We need 20,000 insulating blocks a year, each carrying four 600 V screw terminals beside a transformer coil at 120 °C. In mm out from the core's face and up from the bobbin flange under the block, which ends 22.2 out, an earthed steel bar lowered from above holds the block at 2 to 4 out, 36 wide, and 8.45 to 16.95 up; M4 screws stand 21 out at 11.1 pitch, and links cross 30.5 out. Each 1.2 mm brass plate slides in from the front, 9.2 wide, with an 8 mm tongue (8.8 over barbs) ending 11.2 behind its screw, a 5.2 mm collar 1.3 deep, the screw's tip 4.6 below, and a 4.6 mm wide tail for the soldered lead, which bends down 4.5 in front of the screw and ends 5.5 below; allow for 9.4 mm lugs, 1.5 N m, 50 N forward or up, an 80 N push, 10 mm of creepage to bar and core, 2.4 mm leads rising at the flange's edge, and a later finger guard.

Lifting a wire with 50 N levers the plate's tongue upward, so a moulded keeper bridges it with 0.1 mm to spare. The keeper carries 50 x 11.2 / 6.4 = 88 N, to be tested hot. Flame-retardant glass-filled PBT suits live terminals, and the quantity pays for a mould.

A core pin from below forms the keeper's 8.4 mm opening without a slide, and the barbs bite into its sides. Against a forward pull, the screw's tip also sits in a 4.6 mm well. Barriers take the tightening torque.

The tongue ends only 5.8 mm from the earthed bar. A rear wall 20.6 mm high makes the path over it about 22 mm; the way beneath, to the core, is about 16 mm.

The bar sits on a saddle, wedged between a pad and three crush ribs. A chamfer under each bay lets the lead rise. Side studs and a top groove take the finger guard.

CAD program (CadQuery, mm):

```python
"""Terminal block."""

from math import radians, tan
import cadquery as cq

DRAFT = 0.5
LEG = 22.2
CORE_H = 5 * LEG
WINDOW_H = 3 * LEG
MID = CORE_H / 2
LINER_T = 0.25
WINDOW_PLAY = 0.5  # lets the joints of the core close
BOBBIN_H = WINDOW_H - 2 * LINER_T - WINDOW_PLAY
COIL_Z = MID - WINDOW_PLAY / 2
FLANGE_TOP = COIL_Z + BOBBIN_H / 2
STEEL_T = 2
BAR_LOW = 14.5
JOGGLE = 2
BAYS, BAY_PITCH, BAY_W, WALL = 4, 11.1, 9.6, 1.5
BLOCK_W = BAYS * BAY_PITCH + WALL
BLOCK_REAR, BAY_REAR, BLOCK_FRONT, BLOCK_H, BLOCK_R, SOLE = 4.5, 9.6, 30.3, 20.6, 1.2, 1.5
GROOVE_X, GROOVE_W, GROOVE_H = 8, 1, 2.5
STUD_X, STUD_Z, STUD_D, STUD_H = 17, 17.5, 4, 1.5
RECESS_X, RECESS_DEPTH = 12.5, 0.3
TAB_W, TAB_H, SADDLE = 35, 20.2, CORE_H - BAR_LOW - FLANGE_TOP
TAB_PAD_W = 14
RIB_W, RIB_H, CRUSH = 1.2, 17, 0.1  # the strap's bar wedges between the tab's pad and three crush ribs
DECK, DECK_FRONT, SCREW_X, SOLE_INSET = 6, 25, 21, 0.2
CORING_L, CORING_W, HOLLOW_W, RELIEF_X, RELIEF_L, RELIEF_H = 7, 8.6, 42, 18, 4.5, 3.5
KEEPER_X, KEEPER_L, KEEPER_W, KEEPER_T, KEEPER_H = 12.4, 3.8, 8.4, 2.4, 1.3  # bridge, 0.1 clear over each plate's tongue
CHANNEL_W, CHANNEL_H, WELL_D, WELL_FLOOR = 5.6, 1.5, 4.6, 0.9  # for the plate's collar and the screw's tip
RAMP_W, RAMP = 7, 1.4  # the lead rises here from the flange's slot
BAY_Y = [(k - (BAYS - 1) / 2) * BAY_PITCH for k in range(BAYS)]
BETWEEN_Y = [y + BAY_PITCH / 2 for y in BAY_Y[:-1]]


def bays(x):
    return [(x, y) for y in BAY_Y]


def comb(gap_from, inset=0.0):
    """Outline of the barriers, joined behind gap_from."""
    rear, front = BLOCK_REAR + inset, BLOCK_FRONT - inset
    side, gap, root = BLOCK_W / 2 - inset, BAY_W / 2 + inset, gap_from - inset
    points = [(rear, -side), (front, -side)]
    for y in BAY_Y:
        points += [(front, y - gap), (root, y - gap), (root, y + gap), (front, y + gap)]
    return points + [(front, side), (rear, side)]


def pads(x, z, length, width, height, ys=(0,), taper=0):
    """Rectangular pads that start at x and z, centred on each of ys."""
    return (
        cq.Workplane("XY", origin=(0, 0, z))
        .pushPoints([(x + length / 2, y) for y in ys])
        .rect(length, width)
        .extrude(height, taper=taper)
    )


# barriers above the deck and below it
block = cq.Workplane("XY", origin=(0, 0, DECK)).polyline(comb(BAY_REAR)).close().extrude(BLOCK_H - DECK, taper=DRAFT)
lower = (
    cq.Workplane("XY", origin=(0, 0, SOLE))
    .polyline(comb(DECK_FRONT, (DECK - SOLE) * tan(radians(DRAFT))))
    .close()
    .workplane(offset=DECK - SOLE)
    .polyline(comb(DECK_FRONT))
    .close()
    .loft(ruled=True)
)
block = block.union(lower)
block = block.edges(">Z").edges(">X").fillet(BLOCK_R)

# sole, on the flange
block = block.union(
    pads(BLOCK_REAR + SOLE_INSET, 0, DECK_FRONT - BLOCK_REAR - 2 * SOLE_INSET, BLOCK_W - WALL, SOLE)
)

# tab and saddle, round the strap
block = (
    block.union(pads(0, DECK, JOGGLE, TAB_W, TAB_H - DECK, taper=DRAFT))
    .union(pads(JOGGLE / 4, DECK, 3 * JOGGLE / 4 + CRUSH, TAB_PAD_W, BLOCK_H - DECK, taper=DRAFT))
    .union(pads(JOGGLE + STEEL_T - CRUSH, DECK, WALL, RIB_W, RIB_H - DECK, BETWEEN_Y, DRAFT))
    .union(pads(JOGGLE / 2, DECK, BLOCK_REAR, TAB_W - 1, SADDLE - DECK))
    .union(pads(0, DECK - WALL, BLOCK_REAR + WALL / 2, TAB_W, WALL))
)

# keepers
block = block.union(pads(KEEPER_X, DECK, KEEPER_L, BLOCK_W - WALL, KEEPER_H + KEEPER_T))
block = block.cut(pads(KEEPER_X, DECK - WALL, KEEPER_L, KEEPER_W, WALL + KEEPER_H, BAY_Y))

# the collar slides in here; the screw's tip in its well then locks the plate in
channels = (
    cq.Workplane("XY", origin=(0, 0, DECK - CHANNEL_H))
    .pushPoints(bays(DECK_FRONT))
    .slot2D(2 * (DECK_FRONT - SCREW_X) + CHANNEL_W, CHANNEL_W)
    .extrude(CHANNEL_H)
)
wells = (
    cq.Workplane("XY", origin=(0, 0, WELL_FLOOR))
    .pushPoints(bays(SCREW_X))
    .circle(WELL_D / 2)
    .extrude(DECK - CHANNEL_H - WELL_FLOOR)
)
block = block.cut(channels).cut(wells)

# ramps
for x, y in bays(DECK_FRONT):
    block = block.cut(
        cq.Workplane("XZ", origin=(x, y, 0)).polygon(4, 2 * RAMP).extrude(RAMP_W / 2, both=True)
    )

# coring between the wells
block = block.cut(pads(RELIEF_X, 0, RELIEF_L, BAY_PITCH - WELL_D - 2 * WALL, RELIEF_H, BETWEEN_Y, DRAFT))

# coring under the deck and in the rear wall
block = block.cut(pads(BAY_REAR, 0, CORING_L, CORING_W, DECK - WALL, BAY_Y, DRAFT))
block = block.cut(
    pads(BLOCK_REAR + WALL, 0, BAY_REAR - BLOCK_REAR - 2 * WALL, HOLLOW_W, BLOCK_H - GROOVE_H - WALL, taper=DRAFT)
)

# groove and studs are for an optional finger guard
block = block.cut(pads(GROOVE_X - GROOVE_W / 2, BLOCK_H - GROOVE_H, GROOVE_W, BLOCK_W, GROOVE_H))
block = block.cut(pads(0, SADDLE, RECESS_X, 2 * RECESS_DEPTH, BLOCK_H, (-BLOCK_W / 2, BLOCK_W / 2)))
for side in (-1, 1):
    stud_y = side * (BLOCK_W + STUD_H - WALL / 2) / 2
    block = block.union(
        cq.Workplane("XZ", origin=(STUD_X, stud_y, STUD_Z))
        .circle(STUD_D / 2)
        .extrude((STUD_H + WALL / 2) / 2, both=True)
    )
block = block.edges("<Y or >Y").fillet(STUD_H / 3)

result = block
```
